Three sprung copper jaws on a starter unit plug onto live upright bus bars 6.35 mm thick at 60 mm centres; this cap keeps the jaws on their base and shrouds them, 3,000 a year. From the middle jaw's centre on the base's face (mm), a jaw has a foot 21 wide, 19 high and 1.6 thick, arms 10.5 out to each side that end 37.4 toward the bus, and a 9 wide tab up to its wire socket at 24; it must slide 2.5 along its bar and lift 0.6 to rock. Ribs on the base, 1.7 thick and 6.5 high, stand 10.9 to each side of a jaw and 13 below, M6 screws hold the block at 85 to each side, 9 below, phases need 25.4 in air and 50.8 over surfaces, and withdrawal pulls each jaw with 100 N.

The jaws must stay loose yet captive, and their phases apart. The cap is compression-moulded in BMC, which insulates and does not soften beside warm jaws. All its pockets open along the mould's stroke, with 0.5° draft.

A keeper 4 mm wide passes between each jaw's arms, 2.2 mm above the base, so the 1.6 mm foot can lift 0.6 mm. The pocket is 21.7 mm high at the base, and its draft takes 0.17 mm of that by its top, where the arms pass too. That leaves the 19 mm jaw 2.53 mm to slide, just over the 2.5 mm needed; with 21.5 mm at the base it would slide only 2.33 mm.

Fins 26 mm apart flank each bar and end 0.4 mm beyond the jaw. Grooves fit over the base's ribs. A jaw's arms rise past the ribs' tops and can touch them, so only each rib's top and outer face count: the path along the seam between phases is 2 × (1.7 + 6.5) + 34.8 = 51 mm, just over the 50.8 mm needed.

Withdrawal bends the web between the end screws. Beside the middle shroud it sees (150 × 66.5 − 100 × 41.5) / (25 × 5² / 6) = 56 MPa at 5 mm thick. At 3 mm it would be 155 MPa, and BMC breaks at roughly 100.

The model, in CadQuery:

```python
"""Stab cap. Six shroud fins; a keeper between each jaw's arms traps it in its pocket.

X and Y start at the middle jaw's centre, Y up; Z points at the bus from the base's back, so the base's face is at Z = 12.2.
"""

import cadquery as cq

DRAFT = 0.5
PLAY = 0.2
CLEAR = {2.9: 3.2, 3: 3.4, 3.5: 3.8, 4: 4.5, 5: 5.5, 6: 6.6}  # clearance holes
STAB_PITCH = 60
STAB_POLES = [(STAB_PITCH, 0), (0, 0), (-STAB_PITCH, 0)]
STAB_HALF, STAB_FOOT_Y, STAB_SCREWS = 91, (-24, 1), [(-85, -9), (85, -9)]
STAB_BASE_H, STAB_WEB, STAB_WALL_H = 12.2, 5, 22
FENCE_HALF, FENCE_END, FENCE_T, FENCE_H = 10.9, -13, 1.7, 6.5  # rib round each jaw, for 50.8 of creepage between phases
FIN_IN, FIN_T, FIN_LEDGE, FIN_TIP, KEEPER_HALF = 13, 3, 2.5, 50, 2
FIN_BOTTOM, FIN_LEDGE_Y, FIN_TIP_Y, FIN_TOP = -18, 5, 16, 30
JAW_T = 1.6
JAW_W = 19
JAW_FLOAT = 2.5
JAW_LIFT = 0.6  # under its keeper: a jaw rocks 3 degrees each way, and so centres itself on a bar that is 2 out of line
JAW_TAB_W = 9


def both_sides(*corners):
    """The corners of a polygon that is symmetric about v, from those of its right half."""
    return [*corners, *[(-u, v) for u, v in reversed(corners)]]


def block(pole, u0, u1, v0, v1, start, end):
    """A drafted block at a pole; it narrows from start toward end."""
    return (
        cq.Workplane("XY", origin=(*pole, start))
        .moveTo((u0 + u1) / 2, (v0 + v1) / 2)
        .rect(u1 - u0, v1 - v0)
        .extrude(end - start, taper=DRAFT)
    )


def jaw_fence(over=0):
    inner, outer, end = FENCE_HALF - over, FENCE_HALF + FENCE_T + over, FIN_TOP - 1 + 10 * over
    corners = both_sides((outer, FENCE_END - FENCE_T - over), (outer, end), (inner, end), (inner, FENCE_END + over))
    return cq.Sketch().polygon([*corners, corners[0]]).vertices("<Y").fillet(1.5)


wide, pocket, web = FIN_IN + FIN_T, (JAW_W + JAW_FLOAT + PLAY) / 2, STAB_BASE_H + STAB_WEB  # draft takes 0.17 of the pocket's play by its top

foot = cq.Sketch().rect(2 * STAB_HALF, STAB_FOOT_Y[1] - STAB_FOOT_Y[0]).vertices().fillet(2)
cap = (
    cq.Workplane("XY", origin=(0, sum(STAB_FOOT_Y) / 2, STAB_BASE_H))
    .placeSketch(foot)
    .extrude(STAB_WEB, taper=DRAFT)
)

for pole in STAB_POLES:
    base = cq.Workplane("XY", origin=(*pole, STAB_BASE_H))
    fins = (
        base.polyline(
            both_sides(
                (wide + FIN_LEDGE, FIN_BOTTOM),
                (wide + FIN_LEDGE, FIN_LEDGE_Y),
                (wide, FIN_LEDGE_Y),
                (wide, FIN_TOP),
            )
        )
        .close()
        .extrude(FIN_TIP - STAB_BASE_H, taper=DRAFT)
    )
    cap = (
        cap.union(fins)
        .cut(block(pole, -FIN_IN, FIN_IN, FIN_BOTTOM - 2, FIN_TOP + 2, FIN_TIP, STAB_WALL_H))
        .cut(block(pole, 0.3 - FIN_IN, FIN_IN - 0.3, pocket + 4, FIN_TOP + 2, STAB_WALL_H, STAB_BASE_H))
        .cut(base.placeSketch(jaw_fence(PLAY)).extrude(FENCE_H + PLAY, taper=DRAFT))
        .cut(block(pole, 1 - FIN_IN, -KEEPER_HALF, -pocket, pocket, STAB_BASE_H, STAB_WALL_H))
        .cut(block(pole, KEEPER_HALF, FIN_IN - 1, -pocket, pocket, STAB_BASE_H, STAB_WALL_H))
        .cut(
            block(
                pole, -JAW_TAB_W / 2 - 0.7, JAW_TAB_W / 2 + 0.7, -pocket, pocket + 6,
                STAB_BASE_H, STAB_BASE_H + JAW_T + JAW_LIFT,
            )
        )
    )

fin_slope = (
    cq.Workplane("YZ")
    .polyline([(FIN_TOP, STAB_WALL_H - 1), (FIN_TOP, FIN_TIP), (FIN_TIP_Y, FIN_TIP)])
    .close()
    .extrude(STAB_HALF, both=True)
)
screws = (
    cq.Workplane("XY", origin=(0, 0, STAB_BASE_H))
    .pushPoints(STAB_SCREWS)
    .circle((CLEAR[6] + 0.1) / 2)
    .extrude(STAB_WEB, taper=DRAFT)
)

result = cap.cut(fin_slope).cut(screws)
```
